Two of these close the ends of a bench machine's sheet housing and carry its weight down to the feet. That makes 600 a year.

Datum: outer face at x = 0, machine toward −x, y from the centre, z up from the bench.
- Housing: side walls 296 mm apart inside, deck underside at z 150, and a bend of 6 mm inside radius where they meet. M4 screws come in through the walls at x −9, z 32 and 132, on both sides, and need threads in the panel.
- Rubber feet: 50 mm across, tops at z 20, M6 screws at x −28, y ±122. Each carries 390 N, and up to 780 N for a moment when the machine is pushed sideways.
- Bench bolts: M8 at x −28, y ±80.
- A screwdriver must pass upward at x −34, y 35 and −20.
- Splashes and warm wash water.

The weight comes down from the deck and must turn inward to feet 28 mm from the face. I fold face, side flanges and sole from one 2 mm sheet of 304, laser-cut first. The face reaches z 150, so the deck stands directly on it.

The sole is 54 mm deep, to take the whole foot. Alone it would be too weak: even 390 N x 24 mm to the bend, on a strip 50 mm wide, gives about 280 MPa, above the yield of 304. So each side flange, 20 mm deep higher up, widens to 54 mm over the foot. Its lower edge stands 0.2 mm above the sole, which comes to rest on it under load.

Two millimetres hold fewer than three turns of M4, so the flanges have 5.4 mm holes for clinch nuts. The sole has 6.6 mm holes for the feet, 9 mm for bench bolts and 14 mm for the screwdriver.

The model, in CadQuery:

```python
"""End panel. Its outer face lies on x = 0, at its height above the bench."""

import math
import cadquery as cq

LENGTH = 880
SHEET = 2
WIDTH = 300
DECK = 152  # above the bench
PANEL_SCREW_X, PANEL_SCREW_Z = 431, (32, 132)
PANEL_FLANGE, PANEL_FLANGE_Z, PANEL_SOLE = 20, (26, 140), 54
GUSSET_Z, CORNER_GAP, CORNER_RELIEF = (32, 66), 0.2, 5  # each flange widens to meet the sole in a box corner over its foot
FOOT_H = 20
FOOT_X = 412
FOOT_Y = 122
BENCH_BOLT_Y = 80  # holes for M8, where the machine is bolted down
DRIVE_L = 343
DRIVE_X = -56
PLATE_T = 14
PLATE_FEET = (-35, 20)
PLATE_X = (DRIVE_X - DRIVE_L - PLATE_T / 2, DRIVE_X + PLATE_T / 2)
SOLE_HOLES = [(6.6, [(FOOT_X, y) for y in (-FOOT_Y, FOOT_Y)]), (9, [(FOOT_X, y) for y in (-BENCH_BOLT_Y, BENCH_BOLT_Y)]),
              (14, [(-PLATE_X[0], -y) for y in PLATE_FEET])]  # the last let a driver through to the rear plate's screws


def channel(width, height, t, radius, length):
    """A folded channel: its back lies on x = 0, its legs point to -x."""
    outer = (
        cq.Workplane("XY", origin=(-height / 2, 0, length / 2))
        .box(height, width, length)
        .edges("|Z and >X").fillet(radius)
    )
    inner = (
        cq.Workplane("XY", origin=(-(height + t) / 2, 0, length / 2))
        .box(height - t, width - 2 * t, length)
        .edges("|Z and >X").fillet(radius - t)
    )
    return outer.cut(inner)


PANEL_GUSSET = [(CORNER_RELIEF, PANEL_FLANGE_Z[0]), (CORNER_RELIEF, FOOT_H + SHEET + CORNER_GAP), (PANEL_SOLE, FOOT_H + SHEET + CORNER_GAP),
                (PANEL_SOLE, GUSSET_Z[0]), (PANEL_FLANGE, GUSSET_Z[1]), (PANEL_FLANGE, PANEL_FLANGE_Z[1])]

half, bend = WIDTH / 2 - SHEET, 2 * SHEET

# side flanges with their gussets
outline = (
    cq.Workplane("XZ")
    .polyline([(0, PANEL_FLANGE_Z[1]), *[(-x, z) for x, z in PANEL_GUSSET[::-1]], (0, PANEL_FLANGE_Z[0])])
    .close()
    .extrude(half, both=True)
)
flanges = channel(2 * half, PANEL_SOLE, SHEET, bend, DECK).intersect(outline)

# upright face
face = (
    cq.Workplane("XY", origin=(-SHEET, 0, FOOT_H + bend))
    .box(SHEET, 2 * (half - bend), DECK - SHEET - FOOT_H - bend, centered=(False, True, False))
    .edges("|X and >Z").chamfer(SHEET)
)

# sole, folded back from the foot of the face
c = math.sqrt(0.5)
fold_z = FOOT_H + bend
fold = (
    cq.Workplane("XZ")
    .moveTo(-PANEL_SOLE, FOOT_H)
    .lineTo(-bend, FOOT_H)
    .threePointArc((-bend + bend * c, fold_z - bend * c), (0, fold_z))
    .lineTo(-SHEET, fold_z)
    .threePointArc((-bend + SHEET * c, fold_z - SHEET * c), (-bend, FOOT_H + SHEET))
    .lineTo(-PANEL_SOLE, FOOT_H + SHEET)
    .close()
    .extrude(half - bend, both=True)
)
sole = cq.Workplane("XY", origin=(-PANEL_SOLE, 0, FOOT_H)).box(
    PANEL_SOLE - CORNER_RELIEF, 2 * half, SHEET, centered=(False, True, False)
)

panel = flanges.union(face).union(fold).union(sole)

for d, places in SOLE_HOLES:
    panel = panel.cut(
        cq.Workplane("XY", origin=(0, 0, FOOT_H))
        .pushPoints([(x - LENGTH / 2, y) for x, y in places])
        .circle(d / 2)
        .extrude(SHEET)
    )

# screw holes through both flanges
panel = panel.cut(
    cq.Workplane("XZ")
    .pushPoints([(PANEL_SCREW_X - LENGTH / 2, z) for z in PANEL_SCREW_Z])
    .circle(5.4 / 2)
    .extrude(half, both=True)
)

result = panel
```
